On the nose of a building-kit car two beams stick out sideways, each on a single round stud, so they could spin. This rod locks them. Datum: the foot of an upright stud in the car's middle.
- The stud is 8.025 mm across and 4.9 mm long.
- The beams are 10 mm square. Their flat tops are level with the datum, and they begin 5 mm to the left and right of it. Their centre line lies 0.6 mm behind the stud's axis.
- The rod belongs to a system with a 10 mm square section and 8.0 mm holes every 10 mm. In other models it should also take studs in its ends.
- A child presses it on and pulls it off with 15 to 40 N.

Three holes are the fewest that work. The middle one takes the stud, and the 30 mm length then lies on 10 mm of each beam. The flat underside on the beams' flat tops keeps them from turning.

The stud is 0.025 mm tight in the plain hole, and the hold is to be tested. Each end has a socket for a stud, 5 mm deep, that opens into the hole behind it. An end stud and a peg in that hole therefore can't be used together.

Three-cornered pockets between the holes, 4.2 mm deep from top and bottom, leave a 1.6 mm web and save the rod from sinks. It is ABS, injection moulded in two plates that part half way up the holes, with a slide for each end socket.

CAD program (CadQuery, mm):

```python
"""Short rod. Three holes, and a socket in each end. The origin is the rod's middle, 5 mm above the foot of the stud; x runs along the rod, and z up."""

from math import radians, tan
import cadquery as cq

PITCH = 10
ROD = 10  # square section of the rod
HOLE_D = 8
SEAT_D, SEAT_H = 8.5, 0.4  # recess for a peg's collar at each mouth of a hole
LAND_AT = 2.5  # a rod's hole is drafted this deep, and straight between
LEAD = 0.3  # lead-in of the holes
EDGE_R, CORNER_R = 0.3, 0.5  # of the rod
ROD_WALL = 1.15  # beside the pockets; thick enough to fill
NOTCH_W, NOTCH_TIP = 3.2, 1.7  # three-cornered pockets between holes: width, and tip from the rod's middle
NOTCH_H = 4.2
DRAFT = 0.55
SLOPE = tan(radians(DRAFT))
SHORT_HOLES = 3


def turned(*outline):
    """A body of revolution about z from (radius, z) corners."""
    return cq.Workplane("XZ").polyline(outline).close().revolve(360, (0, 0), (0, 1))


def mouth():
    """Corners of a peg hole from z = 0 to the land that grips: the collar's seat, a lead-in and the draft."""
    r, start = HOLE_D / 2, SEAT_H + LEAD
    return [(SEAT_D / 2 + 0.02, 0), (SEAT_D / 2, SEAT_H), (r + 0.1, SEAT_H), (r + (LAND_AT - start) * SLOPE, start), (r, LAND_AT)]


def peg_hole():
    """The system's one hole, about z = 0: a plain bore with a seat at each mouth."""
    half, side = ROD / 2, mouth()
    return turned((0, half), *[(r, half - z) for r, z in side], *[(r, z - half) for r, z in side[::-1]], (0, -half))


def end_socket():
    """A peg hole in the end of a rod, which opens into the first hole; it runs from z = 0 along +z."""
    return turned((0, 0), *mouth(), (HOLE_D / 2, ROD / 2), (0, ROD / 2))


def notches(xs):
    """The pair of three-cornered pockets at each x between two holes, sunk into the top and the bottom face alike."""
    edge = ROD / 2 - ROD_WALL
    pockets = cq.Workplane("XY", origin=(0, 0, -ROD / 2))
    for x in xs:
        for side in (1, -1):
            pockets = pockets.polyline(
                [(x, side * NOTCH_TIP), (x + NOTCH_W / 2, side * edge), (x - NOTCH_W / 2, side * edge)]
            ).close()
    return pockets.extrude(NOTCH_H, taper=DRAFT).mirror("XY", union=True)


def row(count):
    """The x of each of count places on the grid, about 0."""
    return [(k - (count - 1) / 2) * PITCH for k in range(count)]


def square_bar(holes):
    outline = cq.Sketch().rect(holes * PITCH, PITCH).vertices().fillet(CORNER_R)
    return (
        cq.Workplane("XY")
        .placeSketch(outline)
        .extrude(ROD / 2, taper=DRAFT)
        .faces(">Z")
        .edges()
        .fillet(EDGE_R)
        .mirror("XY", union=True)
    )


rod = square_bar(SHORT_HOLES)
for x in row(SHORT_HOLES):
    rod = rod.cut(peg_hole().translate((x, 0, 0)))
rod = rod.cut(notches(row(SHORT_HOLES - 1)))
for side in (-1, 1):
    socket = end_socket().rotate((0, 0, 0), (0, 1, 0), -side * 90)
    rod = rod.cut(socket.translate((side * SHORT_HOLES * PITCH / 2, 0, 0)))

result = rod
```
